Under each foot pad of a balance board, this part turns the pad's movement into a light signal and keeps dirt out of the electronics below. Take the underside of the floor as zero. The floor has a 21 mm hole there. A screwed ring clamps the part against it, with a pocket 24 mm across and 1.2 mm deep and a 20 mm opening. From above, a flat stud 8 mm across rests 1 mm above zero and moves down 3 mm. The light gate below has a slot 5 mm wide, its top is 17.2 mm below zero and its beam 19.8 mm below. The beam must be clear at rest and blocked when the pad is down. The pad has its own end stop. Make 400 a year.

One silicone moulding can be seal, spring and flag together. A closed cone about 1 mm thick joins a central boss to the clamped flange, so it gives way over the stroke and leaves no gap for water.

The flange is 23.6 mm across and 1.5 mm thick. In a 1.2 mm pocket it is squeezed by 0.3 mm, which seals it. The boss stands 1.5 mm above zero, so the stud preloads it by 0.5 mm and there is no lost motion.

The flag's free tip lies 17.8 mm below zero. Preloaded, it hangs 1.5 mm above the beam, and after the stroke it ends 1.5 mm below it, which gives equal margins both ways. It is round, so its angle doesn't matter. It is 3.5 mm across at the tip and widens slowly upward, which lets it leave the mould and still clears the slot by 0.5 mm a side. The silicone is black, to block the light. The mould parts at the flange.

CAD program (CadQuery, mm):

```python
"""Trigger dome."""

import cadquery as cq

PAD_STROKE = 3
TOWER_Z = 0
DOME_FLANGE_R = 11.8
DOME_FLANGE_T = 1.5
DOME_PRELOAD = 0.5
FLAG_D = 3.5
STUD_TIP = 1
GATE_BEAM = 8.2
SENSOR_Z = -28


def lathe(points):
    """A round piece about z, from the (radius, z) points of its half section."""
    return cq.Workplane("XZ").polyline(points).close().revolve(360, (0, 0), (0, 1))


DOME_TOP = STUD_TIP + DOME_PRELOAD
FLAG_TIP = SENSOR_Z + GATE_BEAM + PAD_STROKE / 2 + DOME_PRELOAD


def dome_section():
    """Boss under the stud, springy cone, flange, and the flag that blocks the light gate."""
    under, tip = TOWER_Z - DOME_FLANGE_T, FLAG_D / 2
    return [(0, DOME_TOP), (5, DOME_TOP), (9.2, TOWER_Z), (DOME_FLANGE_R, TOWER_Z), (DOME_FLANGE_R, under), (9.6, under), (8.8, TOWER_Z - 1), (5, DOME_TOP - 1.1), (4.6, DOME_TOP - 7),
            (tip + 0.5, DOME_TOP - 9), (tip, FLAG_TIP), (0, FLAG_TIP)]


dome = lathe(dome_section())

result = dome
```
